- Connects a robot's elbow gear to the clamp that holds its forearm.
- Datum: the elbow axis and the gear's output face; x along the forearm.
- Gear output: 52 mm across, with a 14 mm centring bore and eight M6 threads, 9 mm deep, on a 32 mm circle, first at 22.5°.
- Clamp: seats 45 mm from the datum and covers x = −38 to 28, y = ±22. Its four M5 screws are at (±21, ±16), and a 4 mm pin at (−30, 0) clocks it.
- A 12 mm stop pin at (53, 0) points back past the gear. It has an 8 mm spigot, 3.5 mm long, with an M5 thread inside.
- A fixed ring, 126 mm across, lies 2 mm behind the datum.
- Peak torque 82 N m. The hub's weight hangs on a flexible link.
- Annual quantity: one.

Almost everything here is round about the elbow axis, so the hub is turned from 6061-T6, which keeps weight off the flexible link.

A 13.96 mm spigot centres it in the gear. The body is 90 mm across, just enough for the clamp, whose far corners lie 44 mm from the axis. A 120 mm flange, 7 mm thick, reaches out to the stop pin. The pin's spigot sits in a recess 4 mm deep, and its screw comes through from the other side.

The gear screws would be far too long through 45 mm of metal. A 44 mm pocket, 33 mm deep, lets them bear on a 12 mm floor and also saves 0.14 kg. At 82 N m each carries 82/(8 × 0.016) = 641 N across its joint, which the clamped faces hold by friction.

The clamp's M5 threads are 13 mm deep, with about 2 mm of wall to the pocket. The clocking pin is pressed into a reamed hole.

The model, in CadQuery:

```python
"""Forearm hub. z runs along the elbow axis toward the clamp; the gear's output face is at z = 15."""

import cadquery as cq

FORE_OFFSET = 70
PLAY = 0.04
SLIP = 0.02
LEAD = 0.5
PITCHES = {2.5: 0.45, 3: 0.5, 4: 0.7, 5: 0.8, 6: 1, 8: 1.25, 10: 1.5, 16: 2}
TAP_DRILLS = {2.5: 2.05, 3: 2.5, 4: 3.3, 5: 4.2, 6: 5, 8: 6.8, 10: 8.5, 16: 14}
CLEAR = {2.5: 2.9, 3: 3.4, 4: 4.5, 5: 5.5, 6: 6.6, 8: 9, 10: 11, 16: 18}


def corners(x, y):
    return [(x, y), (-x, y), (-x, -y), (x, -y)]


GEAR_FLANGE_T = 10
GEAR_REACH = 38
GEAR_CENTRE = 14
GEAR_OUTPUT_CIRCLE = 32
STUB_PILOT = 4
ELBOW_RING_T = 26
STOP_R = 53
STOP_SPIGOT = 8
STOP_SEAT = 4
HOUSING_D = 120
ELBOW_GEAR_Z = ELBOW_RING_T / 2 + GEAR_FLANGE_T
FORE_PIN = 4
FLANGE_T = 7
FORE_HUB_D = 90
FORE_POCKET = 44
FORE_GRIP = 12
CLAMP_BACK = 38
CLAMP_T = 20
CLAMP_SCREWS = corners(21, 16)
PIN_IN = 8
FORE_HUB_Z = GEAR_REACH - ELBOW_GEAR_Z
CLAMP_Z = FORE_OFFSET - CLAMP_T / 2
FORE_FROM = -CLAMP_BACK


def pilot_drill(d):
    """The drill that goes ahead of a reamer."""
    return round(d, 1) - (0.2 if d < 13 else 0.5)


PILOT_R = (GEAR_CENTRE - PLAY) / 2
FLANGE_TOP = FORE_HUB_Z + FLANGE_T
FORE_HUB_SECTION = [
    (0, FORE_HUB_Z - STUB_PILOT),
    (PILOT_R - LEAD, FORE_HUB_Z - STUB_PILOT),
    (PILOT_R, FORE_HUB_Z - STUB_PILOT + LEAD),
    (PILOT_R, FORE_HUB_Z),
    (HOUSING_D / 2 - LEAD, FORE_HUB_Z),
    (HOUSING_D / 2, FORE_HUB_Z + LEAD),
    (HOUSING_D / 2, FLANGE_TOP - 1),
    (HOUSING_D / 2 - 1, FLANGE_TOP),
    (FORE_HUB_D / 2, FLANGE_TOP),
    (FORE_HUB_D / 2, CLAMP_Z - 1),
    (FORE_HUB_D / 2 - 1, CLAMP_Z),
    (0, CLAMP_Z),
]
CLAMP_PIN = (FORE_FROM + PIN_IN, 0)
PIN_D = FORE_PIN - SLIP

part = cq.Workplane("XZ").polyline(FORE_HUB_SECTION).close().revolve(360, (0, 0), (0, 1))

# Clamp face: pocket, blind threads drilled three pitches deeper, reamed pin hole drilled 1 deeper
part = (
    part.copyWorkplane(cq.Workplane("XY", origin=(0, 0, CLAMP_Z)))
    .pushPoints([(0, 0)]).hole(FORE_POCKET, CLAMP_Z - FORE_HUB_Z - FORE_GRIP)
    .pushPoints(CLAMP_SCREWS).hole(5, 13)
    .pushPoints(CLAMP_SCREWS).hole(TAP_DRILLS[5], 13 + 3 * PITCHES[5])
    .pushPoints([CLAMP_PIN]).hole(PIN_D, 8)
    .pushPoints([CLAMP_PIN]).hole(pilot_drill(PIN_D), 8 + 1)
)

# Gear face: clearance holes for the output screws, stop screw and its spigot seat
part = (
    part.copyWorkplane(cq.Workplane("XY", origin=(0, 0, FORE_HUB_Z)))
    .polarArray(GEAR_OUTPUT_CIRCLE / 2, 22.5, 360, 8).circle(CLEAR[6] / 2).cutBlind(FORE_GRIP)
    .pushPoints([(STOP_R, 0)]).circle(CLEAR[5] / 2).cutBlind(FLANGE_T)
    .pushPoints([(STOP_R, 0)]).circle(STOP_SPIGOT / 2).cutBlind(STOP_SEAT)
)

# Lead-ins of the reamed holes
part = part.edges(cq.selectors.NearestToPointSelector((*CLAMP_PIN, CLAMP_Z))).chamfer(LEAD)
part = part.edges(cq.selectors.NearestToPointSelector((STOP_R, 0, FORE_HUB_Z))).chamfer(LEAD)

result = part
```
